Behind the nose of a floor robot, a depth camera must be held at a fixed angle, and the top of the plastic skin needs an anchor beside it. Datum: the front face of a steel post, on its centre line, at floor level.
- Post: 40 mm wide, with two M3 threads on the centre line, 214 and 226 mm high.
- Camera: 76 x 20 x 20 mm, 60 g, its length upright. The middle of its back is 60 mm ahead and 118.5 high, and it looks forward and 35 degrees up. Two M3 threads in its back, 22 mm to each side of the middle, along its length.
- Skin: two M3 screws come from the front, 22 mm to each side and 218 high. Their bosses press against this part.
- Shocks of 10 g at door sills.
- 600 a year.

Post and camera differ by one angle, so a strip with a single 35 degree bend joins them. It is laser cut from 2 mm aluminium 5052, which bends cleanly and needs no paint inside the body.

The short upper leg lies flat on the post. Two ears widen it to 58 mm at the height of the skin's screws. They carry tapped M3 holes, because nobody can hold a nut there once the skin is on.

The lower leg is 28 mm wide, 4 mm more than the camera on each side, and runs down behind it. Its holes are 3.4 mm, for screws from behind.

A 10 g shock on 60 g is 6 N. About 100 mm from the bend it gives 600 N mm on 18.7 mm³, or 32 MPa. The alloy yields at roughly 190, so the camera keeps its angle.

The model, in build123d:

```python
"""Nose bracket. x is the robot's left, y its rear, z up; the origin lies on the floor, 228 behind the post's front face."""

import math
from build123d import *

CUT = Mode.SUBTRACT
SIDES = (1, -1)  # left, right
FLIP = Rot(180, 0, 0)


def sin(a):
    return math.sin(math.radians(a))


def cos(a):
    return math.cos(math.radians(a))


def tan(a):
    return math.tan(math.radians(a))


def facing(origin, normal, x=None):
    """A place whose z looks along normal."""
    return Plane(origin, x_dir=x, z_dir=normal).location


def across(x):
    """The sketch plane (y, z) at x."""
    return Plane.YZ.offset(x)


def upright(y):
    """The sketch plane (x, z) at y; it looks forward."""
    return Plane.XZ.offset(-y)


BEND_R = 1.25  # inside radius of bent sheet, in thicknesses
SEAM_Y = 33
BODY_Y = 18
SCOOP_AT = 31
WAIST = [(310, SEAM_Y), (33, -243)]  # two points (x, y) of the skin's upper wall; the heads of its screws sit at the second y
SCOOP_WINDOW = (300, 355, -40)
NOSE_WINDOW = ((0, -310, 134), 35)
WAIST_SCREW = (22, 218)
POST, POST_Y = (40, 20, 3), -218
CAMERA_BACK = 27
CAMERA_HOLES = 22


def around(radius, angle, z, centre=BODY_Y):
    """The point at an angle from the nose, positive to the left."""
    return Vector(radius * sin(angle), centre - radius * cos(angle), z)


def looking(point, angle, rise=0):
    """A place that looks outward at that angle from the nose, x level."""
    return facing(point, (sin(angle) * cos(rise), -cos(angle) * cos(rise), sin(rise)), (cos(angle), sin(angle), 0))


WINDOWS = [looking(around(SCOOP_WINDOW[0], s * SCOOP_AT, SCOOP_WINDOW[1]), s * SCOOP_AT, SCOOP_WINDOW[2]) for s in SIDES] + [looking(NOSE_WINDOW[0], 0, NOSE_WINDOW[1]) * Rot(0, 0, 90)]


def outline(corners):
    """A face from corners (x, y) or (x, y, radius)."""
    edges, ends = [], []
    for before, corner, after in zip([corners[-1], *corners], corners, [*corners[1:], corners[0]]):
        here, radius = Vector(corner[:2]), corner[2] if len(corner) > 2 else 0
        a, b = (Vector(before[:2]) - here).normalized(), (Vector(after[:2]) - here).normalized()
        half = a.get_angle(b) / 2
        ends.append([here + way * radius / tan(half) for way in (a, b)] if radius else [here, here])
        edges.append(radius and Edge.make_three_point_arc(ends[-1][0], here + (a + b).normalized() * (radius / sin(half) - radius), ends[-1][1]))
    lines = [Edge.make_line(a[1], b[0]) if (a[1] - b[0]).length > 1e-6 else 0 for a, b in zip(ends, [*ends[1:], ends[0]])]
    face = Face(Wire([e for pair in zip(edges, lines) for e in pair if e]))
    return face if face.normal_at().Z > 0 else -face


def both_sides(half):
    """Corners of a shape that is symmetric about x = 0, from those of its left half."""
    return [*half, *((-c[0], *c[1:]) for c in reversed(half) if c[0])]


def oblong(length, width, radius=0):
    return outline(both_sides([(length / 2, -width / 2, radius), (length / 2, width / 2, radius)]))


def prism(face, plane, amount):
    return Solid.extrude(plane * face, plane.z_dir * amount)


def peg(place, d, z0, z1, angle=0):
    """A cylinder along a place's z; with an angle it narrows from z0 to z1."""
    plane = Plane(place * Location((0, 0, z0), (180 * (z1 < z0), 0, 0)))
    return Solid.make_cone(d / 2, d / 2 - abs(z1 - z0) * tan(angle), abs(z1 - z0), plane) if angle else Solid.make_cylinder(d / 2, abs(z1 - z0), plane)


def bore(places, d, z0, z1, angle=0):
    """Holes in the part that is being built."""
    add([peg(place, d, z0, z1, angle) for place in places], mode=CUT)


def strip(path, t, radius):
    """The section of a bent sheet along its middle line."""
    points = [Vector(p) for p in path]
    ways = [(b - a).normalized() for a, b in zip(points, points[1:])]
    normals, sides = [Vector(-w.Y, w.X) for w in ways], []
    for side in SIDES:
        bends = [(*tuple(p + (m + n) * (side * t / 2 / (1 + m.dot(n))))[:2], radius + t * (side * m.cross(n).Z < 0)) for p, m, n in zip(points[1:], normals, normals[1:])]
        sides.append([tuple(points[0] + normals[0] * side * t / 2)[:2], *bends, tuple(points[-1] + normals[-1] * side * t / 2)[:2]])
    return outline(sides[0] + sides[1][::-1])


def bent(sheet, start, end):
    """A strip of sheet (plane of its section, middle line, thickness), with the brake's inside radius."""
    plane, path, t = sheet
    return prism(strip(path, t, BEND_R * t), plane.offset(start), end - start)


def within(frames, places):
    return [frame * place for frame in frames for place in places]


WAIST_SCREWS = [facing((s * WAIST_SCREW[0], WAIST[1][1], WAIST_SCREW[1]), (0, -1, 0)) for s in SIDES]
NOSE_BRACKET_Y = POST_Y - POST[1] / 2 - 2  # its front face
POST_SCREWS = [facing((0, NOSE_BRACKET_Y, z), (0, -1, 0)) for z in (214, 226)]


def camera_back(rise):
    """Where a camera's bracket passes behind its window (inward, up), and the way up along the bracket."""
    return Vector(cos(rise), -sin(rise)) * (CAMERA_BACK + 1), Vector(sin(rise), cos(rise))


def nose_path():
    back, up = camera_back(NOSE_WINDOW[1])
    middle, y = Vector(NOSE_WINDOW[0][1:]) + back, NOSE_BRACKET_Y + 1
    return [(y, 234), tuple(middle + up * ((y - middle.X) / up.X))[:2], tuple(middle - up * 31)[:2]][::-1]


NOSE_BRACKET = (across(0), nose_path(), 2)
CAMERA_SCREWS = within(WINDOWS, [Pos(s * CAMERA_HOLES, 0, -CAMERA_BACK - 2) * FLIP for s in SIDES])

with BuildPart() as bracket:
    add(bent(NOSE_BRACKET, -14, 14))
    add(prism(Pos(0, WAIST_SCREW[1]) * oblong(2 * WAIST_SCREW[0] + 14, 14, 4), upright(NOSE_BRACKET_Y), -NOSE_BRACKET[2]))
    bore(WAIST_SCREWS, 3, 0, -20)
    bore(POST_SCREWS, 3.4, 1, -3)
    bore(CAMERA_SCREWS[4:], 3.4, 1, -3)

result = bracket.part
```
